The middle housing of a servo motor holds the stator and joins two end brackets; 6,000 a year. Datum: front face and axis; z rearward, y up, x right from the front.

- Brackets: faces at z 0 and 101.5; spigots 88.97 mm front, 91.97 mm rear, 4 mm long. At both ends, M4 screws at (±28.5, ±44) and a 3 mm dowel at (16.5, −46).
- Steel stator: 90.1 to 90.195 mm diameter, z 21.2 to 91.2, entering from the rear. Hold 11.9 N m at 100 °C. Its rim notch takes a 3 mm dowel at x 15.4, z 78.
- Connector box: foot 42.4 × 51 mm, centred at z 74, y 49.6; M3 screws at x ±11.6, z 74 and 82; 1.5 mm O-ring. It earths here.
- M4 earth screw: x 10, z 58.5.
- Five leads enter at z 93.4, across x ±7.5.
- Stay within 100 mm square; clear 16 mm washers on a 115 mm diagonal bolt circle.
- IP65.

The section is the same from end to end, so 6063-T6 is extruded and sawn; 6,000 a year carries the die, and there is no draft to bore away.

One chucking bores 89, 90 and 92 mm to JS6, which keeps stator and brackets on one axis. The step from 90 to 89 mm stops the stator. Its interference is 0.09 to 0.21 mm. Heating to 170 °C opens the bore by 0.32 mm for assembly; at 100 °C about 0.08 mm is lost, so the dowel backs up the fit.

The box's seat is milled 0.4 mm deep and left unpainted, to locate and earth the box. Its O-ring groove is 1.15 mm deep, a 23 % squeeze, and leaves 2.4 mm of wall over the rear register. A 22 × 9 mm window passes the leads. The M4 bracket holes are blind, so water cannot follow the screws. Corner reliefs of 10 mm radius clear the washers.

The model, in build123d:

```python
"""Frame. The front face is at z = 0 and z runs forward, so the brief's z is negative here.

STACK_AT, POWER_AT and LEAD_SLOT_AT are measured from the motor's mounting face, 17.5 in front of the frame.
"""

from math import sqrt
from build123d import *

SIZE = 100
ARM = 32  # half width of the flats between the corner reliefs
CROWN_R, RELIEF_R, EDGE_R = 133, 10, 0.8
TIE = (28.5, 44)  # bracket screws, at the top and the bottom
DOWEL_AT, DOWEL_D, DOWEL_L = (16.5, -46), 3, 8  # clocks each housing joint
SPIGOT_D = 89
SPIGOT_L = 4
GROOVE_W = 2
CHAMFER = 0.5
PITCH = {2.5: 0.45, 3: 0.5, 4: 0.7, 5: 0.8}
FLANGE_T = 10
NECK_L = 7.5
FRAME_L = 101.5
FRAME_TAP = 11  # blind, so that no water follows the screws
SIDE_GROOVES, SIDE_GROOVE_W, SIDE_GROOVE_DEPTH = (19.5, 24, 28.5), 2.2, 1.6
TOP_GROOVES, TOP_GROOVE_W, TOP_GROOVE_DEPTH = (23.5, 28), 1.8, 1
FRAME_RAW_BORE, REAR_SPIGOT_D = 88, 92
SEAT_DEPTH, SEAT_PLAY, SEAT_R = 0.4, 0.3, 2  # the box's seat is milled and stays bare: it locates, seals and earths the box
BOX_RING_IN, BOX_RING_R, BOX_RING_DEPTH = 2, 4.5, 1.15  # the O-ring in that seat is squeezed by 23 %
LEAD_SLOT, LEAD_SLOT_R, LEAD_SLOT_AT = (22, 9), 4, -108.7  # under the box
EARTH_AT = (19.5, 10)
POWER_AT = -95.5
BOX_REAR = -21.5
BOX_FRONT = 29.5
BOX_W = 42.4
BOX_SCREW = (4, 11.6)
STATOR_D = 90
STACK_AT = -38.7
STATOR_KEY_AT = 15.4
FRAME_FRONT = -FLANGE_T - NECK_L
BOX_SEAT = SIZE / 2 - SEAT_DEPTH
BOX_L, BOX_MIDDLE = BOX_FRONT - BOX_REAR, (BOX_FRONT + BOX_REAR) / 2


def mirrored(x, y):
    return [(x, y), (-x, y), (-x, -y), (x, -y)]


TIES = mirrored(*TIE)
BOX_SCREWS = mirrored(*BOX_SCREW)


def section(points):
    """Half a section of a round piece, from (radius, z) corners."""
    return Plane.XZ * Face(Wire.make_polygon(points))


def mouth(diameter, z, way):
    """The chamfered mouth of a bore that runs from z along way."""
    return [(diameter / 2 + CHAMFER, z), (diameter / 2, z + way * CHAMFER)]


def tapped(size, depth):
    """A blind tapped hole at the current places; the core hole runs three pitches deeper."""
    Hole(size / 2, depth)
    Hole((size - PITCH[size]) / 2, depth + 3 * PITCH[size])


def facing_back(points, z):
    """Places on a face that looks to the rear."""
    return [Location((x, y, z), (180, 0, 0)) for x, y in points]


def on_face(points, z):
    return [(x, y, z) for x, y in points]


def outline(high=SIZE / 2, wide=SIZE / 2, arm=ARM):
    """The motor's cross: flat top and bottom, crowned sides, and reliefs for the mounting bolts."""
    with BuildSketch() as cross:
        Rectangle(2 * wide + 2, 2 * arm)
        for side in (-1, 1):
            with Locations((side * (wide - CROWN_R), 0)):
                Circle(CROWN_R, mode=Mode.INTERSECT)
        Rectangle(2 * arm, 2 * high)
        corners = cross.vertices()
        inner = [v for v in corners if abs(abs(v.X) - arm) + abs(abs(v.Y) - arm) < 0.01]
        fillet([v for v in corners if v not in inner and abs(v.Y) > 1], EDGE_R + 0.4)
        fillet([v for v in cross.vertices() if abs(abs(v.X) - arm) + abs(abs(v.Y) - arm) < 0.01], RELIEF_R)
    return cross.face()


def frame_section():
    with BuildSketch() as profile:
        add(outline())
        Circle(FRAME_RAW_BORE / 2, mode=Mode.SUBTRACT)
        for y in SIDE_GROOVES:
            with Locations(*mirrored(SIZE / 2 - CROWN_R + sqrt(CROWN_R**2 - y**2), y)):
                RectangleRounded(2 * SIDE_GROOVE_DEPTH, SIDE_GROOVE_W, 0.5, mode=Mode.SUBTRACT)
        for x in TOP_GROOVES:
            with Locations(*mirrored(x, SIZE / 2)):
                RectangleRounded(TOP_GROOVE_W, 2 * TOP_GROOVE_DEPTH, 0.5, mode=Mode.SUBTRACT)
    return profile.face()


FRAME_BORE = [*mouth(REAR_SPIGOT_D, -FRAME_L, 1), (REAR_SPIGOT_D / 2, SPIGOT_L + 0.5 - FRAME_L), *mouth(STATOR_D, SPIGOT_L + 0.5 - FRAME_L, 1),
              (STATOR_D / 2, STACK_AT - FRAME_FRONT), (SPIGOT_D / 2, STACK_AT - FRAME_FRONT), *mouth(SPIGOT_D, 0, -1)[::-1]]
BOX_SEAT_SIZE = (BOX_W + 2 * SEAT_PLAY, BOX_L + 2 * SEAT_PLAY)
BOX_RING = (BOX_W - 2 * BOX_RING_IN, BOX_L - 2 * BOX_RING_IN)


def on_top(points, height):
    """Places (x, z) on a face that looks up."""
    return [Location((x, height, z), (-90, 0, 0)) for x, z in points]


def under_box(points):
    """Places (x, z) of the frame, from places (forward, across) about x = 0, z = -78, the axis of the connector on the box."""
    return [(y, POWER_AT + x - FRAME_FRONT) for x, y in points]


seat = Plane.XZ.offset(-BOX_SEAT)
with BuildPart() as frame:
    extrude(outline(), FRAME_L, dir=(0, 0, -1))
    chamfer(frame.edges().group_by(Axis.Z)[0] + frame.edges().group_by(Axis.Z)[-1], CHAMFER)
    extrude(frame_section(), FRAME_L, dir=(0, 0, -1), mode=Mode.INTERSECT)
    revolve(section([(0, -FRAME_L), *FRAME_BORE, (0, 0)]), Axis.Z, mode=Mode.SUBTRACT)
    with Locations(*on_face(TIES, 0), *facing_back(TIES, -FRAME_L)):
        tapped(4, FRAME_TAP)
    with Locations(*on_face([DOWEL_AT], 0), *facing_back([DOWEL_AT], -FRAME_L)):
        Hole(DOWEL_D / 2, DOWEL_L / 2 + 1)
    with BuildSketch(seat):
        with Locations(*under_box([(BOX_MIDDLE, 0)])):
            RectangleRounded(*BOX_SEAT_SIZE, SEAT_R)
    extrude(amount=-SEAT_DEPTH, mode=Mode.SUBTRACT)
    with BuildSketch(seat):
        with Locations(*under_box([(BOX_MIDDLE, 0)])):
            for side, mode in ((1, Mode.ADD), (-1, Mode.SUBTRACT)):
                RectangleRounded(*[size + side * GROOVE_W for size in BOX_RING], BOX_RING_R + side * GROOVE_W / 2, mode=mode)
    extrude(amount=BOX_RING_DEPTH, mode=Mode.SUBTRACT)
    with BuildSketch(seat):
        with Locations((0, LEAD_SLOT_AT - FRAME_FRONT)):
            RectangleRounded(*LEAD_SLOT, LEAD_SLOT_R)
    extrude(amount=10, mode=Mode.SUBTRACT)
    for places, diameter in ((BOX_SCREWS, 3), ([EARTH_AT], 4), ([(0, STATOR_KEY_AT)], DOWEL_D)):
        with Locations(*on_top(under_box(places), BOX_SEAT)):
            Hole(diameter / 2, 10)

result = frame.part
```
